Inside an ion pump, titanium vapour slowly coats everything in sight. If it coats the whole length of an insulator, the 7 kV anode shorts to earth. Design the seat that holds the insulator's foot and keeps part of it clean.

Datum: the inner face of the earthed bracket, a 1 mm stainless sheet with an 8 mm hole for the seat.
- The insulator is 8 mm across and 10.5 mm long, with a peg 3.8 mm across and 4 mm long at its foot.
- The live anode strap that it carries lies 12.5 mm above the datum. Keep at least 3 mm from it.
- A second seat stands beside this one, 15 mm from axis to axis.

Each seat carries a little over 1 N. It must stay fixed to the bracket through bakes at 300 °C and trap no air. The pump takes eight, so 2,400 a year.

The seat is a cup, earthed through the bracket, whose wall stands between the vapour and the insulator's foot. It is turned from 304L, which can be tacked to the bracket and is clean in vacuum.

The floor is 2 mm thick, which puts the top of the 10.5 mm insulator at the strap. The wall rises to 8 mm, so it surrounds the lowest 6 mm of the insulator and stays 4.5 mm from live metal. A taller cup would shade more but use up that gap.

The bore is 12 mm, 2 mm clear of the insulator all round, so a film on the cup does not touch it. The outside is 14 mm, which leaves 1 mm to the next cup.

A 7.8 mm spigot, 2 mm long, passes through the bracket and stands 1 mm proud for the tack weld. The 4 mm peg hole runs right through floor and spigot, so no air is trapped under the peg.

The model, in build123d:

```python
"""Sputter shield."""

from build123d import *

PLAY = 0.2
PEG_D = 4
SHIELD_D, SHIELD_BORE, SHIELD_H, SHIELD_FLOOR = 14, 12, 8, 2
SHIELD_SPIGOT, SHIELD_SPIGOT_L = 8, 2  # stands through the bracket, and is tacked to it there
ABOVE = (Align.CENTER, Align.CENTER, Align.MIN)
BELOW = (Align.CENTER, Align.CENTER, Align.MAX)

with BuildPart() as part:
    Cylinder(SHIELD_D / 2, SHIELD_H, align=ABOVE)
    Cylinder((SHIELD_SPIGOT - PLAY) / 2, SHIELD_SPIGOT_L, align=BELOW)
    with Locations((0, 0, SHIELD_H)):
        CounterBoreHole(PEG_D / 2, SHIELD_BORE / 2, SHIELD_H - SHIELD_FLOOR)

result = part.part
```
